The blade guard of our stone saw hangs on the saw motor's front face. You design its back wall, which carries all the rest: a rim, a front sheet and nozzles, about 9 kg.

The arbor's centre is the datum, x to the right and y up. The motor's face is 200 wide and 160 high. It has M8 threads at x ±78, y ±56, and a round seal 110 across that stands 8 mm proud. The blade is 500 mm; leave room for 600, with spacers of 16 mm between blade and rim. The slab's top can come up to y = -145. A hose clip needs an M5 thread at x 137, y 196.

The blade throws water and grit at the wall all day. It must cover the upper half of the blade. 120 a year.

This wall is both splash guard and bracket, so it is 5 mm thick and bolts to the motor through four 9 mm holes. Stainless 304 takes the wet grit without a coating. It is laser-cut flat, and the rim is welded on afterwards.

The outline is six-sided, so the rim can be one strip with four plain folds. It spans x -410 to 362 and rises to y = 340. A 600 mm blade then has at least 40 mm to the edge, enough for the spacers.

The lower edge lies at y = -50. In the middle a tongue drops to -80, level with the motor's underside: without it, the two lower screws at -56 would miss the plate. All of it stays above the slab.

A 112 mm hole clears the seal by 1 mm all round. The clip's hole is tapped M5.

The part in CadQuery (millimetres):

```python
"""Guard back."""

import cadquery as cq


def pm(size):
    return (-size, size)


def grid(xs, ys):
    return [(x, y) for x in xs for y in ys]


def about(centres, spots):
    return [(cx + x, cy + y) for cx, cy in centres for x, y in spots]


CLEAR = {3: 3.2, 4: 4.5, 5: 5.5, 6: 6.6, 8: 9, 10: 11, 12: 13.5, 16: 17.5}
SAW_DROP = 80
SAW_FACE_SPOTS = grid(pm(78), pm(56))
GUARD = [(362, -50), (362, 140), (155, 340), (-170, 340), (-410, 80), (-410, -50)]
GUARD_BACK_T = 5
CLIP_X = 115
CLIP_SPOT = [(22, 0)]
GUARD_CLIP_Y = 196

foot = GUARD[0][1]
result = (
    cq.Workplane("XY")
    .polyline([*GUARD, (-125, foot), (-98, -SAW_DROP), (98, -SAW_DROP), (125, foot)])
    .close()
    .extrude(GUARD_BACK_T)
    # outer corners of the guard
    .edges("|Z")
    .filter(lambda e: abs(e.Center().x) > 140)
    .fillet(3)
    # corners of the drop below the saw
    .edges("|Z")
    .filter(lambda e: abs(e.Center().x) < 140)
    .fillet(10)
    .faces(">Z")
    .workplane(origin=(0, 0, 0))
    .hole(112)
    .pushPoints(SAW_FACE_SPOTS)
    .hole(CLEAR[8])
    .pushPoints(about([(CLIP_X, GUARD_CLIP_Y)], CLIP_SPOT))
    .hole(5)
)
```
